The hollow cast base of a small robot arm has an opening across its rear top edge, 96 mm wide, running 69 mm forward and 180 mm down. This part closes it and carries every plug. Measure from that edge: x forward, y sideways, d down the back, which leans out by 1°.
- The edge itself: chamfered 1.5 mm; measure from its corner as it would be without the chamfer
- M4 threads in the base: x 19 and 63, y ±58; d 105 and 165, y ±57
- M40 hose fitting: x 37, y 0
- M32 power connector: d 155, y −20; M25 signal connector: d 155, y 25
- Air unions M14, M14, M12: d 118, y −28, 0, 28
- 15-pole D-sub: d 98, y 0
- Access for an 88 × 56 mm circuit board: d 48, y 0; its lid screws into the base at d 48, y ±57
- Pressed M4 earth stud: d 96, y −35
- Room: 141 mm wide, 84 mm forward, 188 mm down
- Hands reach through the access opening
- 800 a year

The opening runs over an edge, so one bent sheet closes it without a seam there. I choose 2 mm 5052 aluminium, laser-cut flat and bent once: at 800 a year that needs no tool of its own. The bend is 89°, since the back leans out by 1°, with a 2 mm inner radius.

The plate is 134 mm wide and reaches 75 mm forward and 185 mm down. It overlaps the opening by 19 mm at each side, where the screws sit, and by 5 to 6 mm at its ends.

The access window is 92 × 74 mm, so the 88 × 56 mm board comes out on its lid. Between it and the D-sub's cutout a 7.5 mm web remains. Connector holes are 0.3 to 0.5 mm over their threads, and M4 screws get 4.5 mm.

The edges are tumbled, because hands reach through, and the plate is then powder-coated, with the earth stud's place masked.

The model, in build123d:

```python
"""Connector plate. Its origin is the inside of its bend, and x points backward.

The places below count x from 175 mm ahead of the bend and heights from 210 mm under it; the lid's screws are counted from the board's middle.
"""

import math
from build123d import *

CLEAR = {3: 3.4, 4: 4.5, 5: 5.5, 6: 6.6, 8: 9, 10: 11}


def both_sides(*spots):
    return [(x, side * y) for x, y in spots for side in (1, -1)]


def shifted(spots, dx):
    return [(x + dx, y) for x, y in spots]


def tan(degrees):
    return math.tan(math.radians(degrees))


BASE_H = 210
BASE_BACK = 175
BASE_DRAFT = 1
SHEET_T, SHEET_R = 2, 2
PLATE_X0, PLATE_Y, PLATE_Z0 = 100, 67, 25
PLATE_TOP_SCREWS = both_sides((112, 58), (156, 58))
PLATE_BACK_SCREWS = [(side * 57, z) for z in (45, 105) for side in (1, -1)]
PLATE_EARTH = (-35, 114)
CONDUIT_X = 138
FITTING_THREAD = 40
POWER_AT = (-20, 55)
POWER_THREAD = 32
SIGNAL_AT = (25, 55)
SIGNAL_THREAD = 25
AIR_TUBES, AIR_THREAD = (6, 6, 4), {6: 14, 4: 12}
BASE_AIR = [(y, 92) for y in (-28, 0, 28)]
BASE_DSUB = (0, 112)
DSUB_SCREWS, DSUB_CUTOUT = 33.3, (27, 11)  # DA-15
BOARD_AT = (0, 162)
HATCH_OPENING = (92, 74)
HATCH_SCREWS = [(57, 0), (-57, 0)]
UP = (Align.CENTER, Align.CENTER, Align.MIN)
DOWN = (Align.CENTER, Align.CENTER, Align.MAX)
CUT = Mode.SUBTRACT


def bore(spots, z, d, depth, plane=Plane.XY):
    """Holes from the level z; a positive depth goes down, a negative one up."""
    with Locations([plane.location * Pos(x, y, z) for x, y in spots]):
        Cylinder(d / 2, abs(depth), align=DOWN if depth > 0 else UP, mode=CUT)


def outline(corners):
    """A sketch from its corners (x, y), or (x, y, radius)."""
    with BuildSketch() as sketch:
        with BuildLine():
            Polyline([c[:2] for c in corners], close=True)
        make_face()
        for x, y, *radius in corners:
            if radius:
                fillet(sketch.vertices().sort_by_distance((x, y, 0))[0], radius[0])
    face = sketch.sketch.face()
    return face if face.normal_at().Z > 0 else -face


def strip(path, t, r):
    """The side view of bent sheet, whose thickness lies left of the path."""
    ways = [(Vector(b) - Vector(a)).normalized() for a, b in zip(path, path[1:])]
    lefts = [Vector(-w.Y, w.X) for w in ways]
    near, far = [path[0]], [tuple(Vector(path[0]) + lefts[0] * t)[:2]]
    for p, a, b in zip(path[1:], lefts, lefts[1:]):
        turns_left = a.cross(b).Z > 0
        near.append((*p, r + t * turns_left))
        far.append((*tuple(Vector(p) + (a + b) * (t / (1 + a.dot(b))))[:2], r + t * (not turns_left)))
    return Plane.XZ * outline([*near, path[-1], tuple(Vector(path[-1]) + lefts[-1] * t)[:2], *far[::-1]])


def back_x(z):
    return BASE_BACK + (BASE_H - z) * tan(BASE_DRAFT)


BACK_FACE = Plane((back_x(0), 0, 0), x_dir=(0, 1, 0), z_dir=(1, 0, tan(BASE_DRAFT)))
BACK_TAPS = [*PLATE_BACK_SCREWS, *[(BOARD_AT[0] + y, BOARD_AT[1] + z) for y, z in HATCH_SCREWS]]


def dsub_screws(at):
    return [(at[0] + side * DSUB_SCREWS / 2, at[1]) for side in (1, -1)]


PLATE_PATH = [(PLATE_X0 - BASE_BACK, 0), (0, 0), (back_x(PLATE_Z0) - BASE_BACK, PLATE_Z0 - BASE_H)]
PLATE_BACK = Plane(Pos(-BASE_BACK, 0, -BASE_H) * BACK_FACE.location)
PLATE_WINDOWS = [(BASE_DSUB, DSUB_CUTOUT), (BOARD_AT, HATCH_OPENING)]
PLATE_BACK_HOLES = [(BACK_TAPS, CLEAR[4]), ([POWER_AT], POWER_THREAD + 0.5), ([SIGNAL_AT], SIGNAL_THREAD + 0.5), *[([at], AIR_THREAD[d] + 0.3) for at, d in zip(BASE_AIR, AIR_TUBES)]]
PLATE_TOP_HOLES = [(PLATE_TOP_SCREWS, CLEAR[4]), ([(CONDUIT_X, 0)], FITTING_THREAD + 0.5)]

with BuildPart() as plate:
    extrude(strip(PLATE_PATH, SHEET_T, SHEET_R), PLATE_Y, both=True)
    for spots, d in PLATE_TOP_HOLES:
        bore(shifted(spots, -BASE_BACK), 0, d, -SHEET_T)
    for spots, d in [*PLATE_BACK_HOLES, ([PLATE_EARTH], 4), (dsub_screws(BASE_DSUB), CLEAR[3])]:
        bore(spots, 0, d, -SHEET_T, PLATE_BACK)
    with BuildSketch(PLATE_BACK):
        for middle, size in PLATE_WINDOWS:
            with Locations(middle):
                RectangleRounded(*size, 2)
    extrude(amount=SHEET_T, mode=CUT)

result = plate.part
```
